600 a year of a cover for the outer end of a model excavator's sprocket hub. It turns with the hub, keeps soil out of the coupling, and is the most visible piece of the drive. Datum: the track's centre plane and the hub's axis, outboard positive.
- Seat: the hub's flange, 48 mm in diameter, with its face at 4.4 mm. Ten M2 screws on a circle of 42 mm, with heads of 3.8 mm, hold the cap, and go on into the sprocket.
- The hub's drum inside it: 30 mm in diameter, ending at 20.8 mm.
- A loose coupling disc, 29.4 mm across, lies in the drum's end with its outer face at 20.6 mm. The cap must keep it in, but not clamp it.
- The track's shoes end at 23.5 mm. The cap may reach 30 mm.
- It is the widest point of the machine, so it meets kerbs and stones.

The cap should look like the cast end of a full-size final drive: a stepped drum with rounded edges and ribs. Investment casting in A356 gives that skin and the stepped inside in one go, and 600 a year don't call for a pressure die. Only the ten screw holes are drilled.

The drum is 35 mm outside and 30.8 mm inside. That leaves 2.1 mm of wall and 0.4 mm round the hub, enough to leave the bore as cast. At 21 mm the bore steps in to 25 mm. This ledge holds the coupling disc with 0.4 mm of play, and misses the hub's end by 0.2 mm, so the cap seats on its flange alone.

The end is 2.2 mm thick and stands at 26.5 mm, 3 mm beyond the shoes. Four ribs, 1.6 mm wide, stand 1.2 mm proud. They reach 18.7 mm from the axis and the screw heads begin at 19.1 mm, so ribs and screws may stand in line.

CAD program (CadQuery, mm):

```python
"""Hub cap."""

from math import cos, radians, sin
import cadquery as cq

CLEAR = {2: 2.4, 2.5: 2.9, 3: 3.4, 4: 4.5}  # clearance holes, ISO 273
HUB_FLANGE_D, HUB_PCD, HUB_SCREWS, HUB_THREAD = 48, 42, 10, 2
HUB_FLANGE_OUT = 4.4
CAP_DRUM_D, CAP_SHOULDER, CAP_EDGE_R, CAP_D, CAP_END, CAP_FLANGE_OUT = 35, 22.8, 1.2, 31, 26.5, 6.4
CAP_RIBS = 4
CAP_RIB_W = 1.6
CAP_RIB_H = 1.2
CAP_BORE, CAP_LEDGE, CAP_RECESS_D, CAP_WALL = 30.8, 21, 25, 2.2


def polar(radius, angle):
    return radius * cos(radians(angle)), radius * sin(radians(angle))


def ring_of(diameter, count, start=0):
    return [polar(diameter / 2, start + 360 * k / count) for k in range(count)]


def outline(*corners):
    """A polygon; a corner (x, y, radius) is rounded."""
    points = [c[:2] for c in corners]
    sketch = cq.Sketch().polygon(points + points[:1])
    for x, y, radius in (c for c in corners if len(c) == 3):
        sketch = sketch.reset().vertices(cq.selectors.NearestToPointSelector((x, y, 0))).fillet(radius)
    return sketch.reset()


def turned(*corners):
    """The half section (radius, z) of a turned piece."""
    return cq.Workplane("XZ").placeSketch(outline(*corners))


HUB_HOLES = ring_of(HUB_PCD, HUB_SCREWS)


def cap_room():
    """The inside of the cap; its ledge keeps the coupling disc in."""
    ceiling = CAP_END - CAP_WALL
    return [
        (0, HUB_FLANGE_OUT),
        (CAP_BORE / 2, HUB_FLANGE_OUT),
        (CAP_BORE / 2, CAP_LEDGE, 0.5),
        (CAP_RECESS_D / 2, CAP_LEDGE),
        (CAP_RECESS_D / 2, ceiling, 1),
        (0, ceiling),
    ]


def cap_casting():
    """A drum with a stepped end and four ribs, on a flange that the sprocket's screws hold."""
    drum, end, flange = CAP_DRUM_D / 2, CAP_D / 2, HUB_FLANGE_D / 2
    rib = turned(
        (end - 1, CAP_FLANGE_OUT),
        (drum + CAP_RIB_H, CAP_FLANGE_OUT),
        (drum + CAP_RIB_H, CAP_SHOULDER + 0.6, 2),
        (end + CAP_RIB_H, CAP_SHOULDER + CAP_RIB_H),
        (end + CAP_RIB_H, CAP_END - 0.4, 0.5),
        (end - 1, CAP_END - 0.4),
    ).extrude(CAP_RIB_W / 2, both=True)
    part = turned(
        (0, CAP_END),
        (end, CAP_END, 0.8),
        (end, CAP_SHOULDER),
        (drum, CAP_SHOULDER, CAP_EDGE_R),
        (drum, CAP_FLANGE_OUT, 0.6),
        (flange, CAP_FLANGE_OUT, 0.5),
        (flange, HUB_FLANGE_OUT),
        (0, HUB_FLANGE_OUT),
    ).revolve(360, (0, 0, 0), (0, 1, 0))
    for k in range(CAP_RIBS):
        part = part.union(rib.rotate((0, 0, 0), (0, 0, 1), 360 * k / CAP_RIBS))
    return part.cut(turned(*cap_room()).revolve(360, (0, 0, 0), (0, 1, 0)))


def make_hub_cap():
    holes = cq.Workplane("XY").pushPoints(HUB_HOLES).circle(CLEAR[HUB_THREAD] / 2).extrude(CAP_END)
    return cap_casting().cut(holes)


result = make_hub_cap()
```
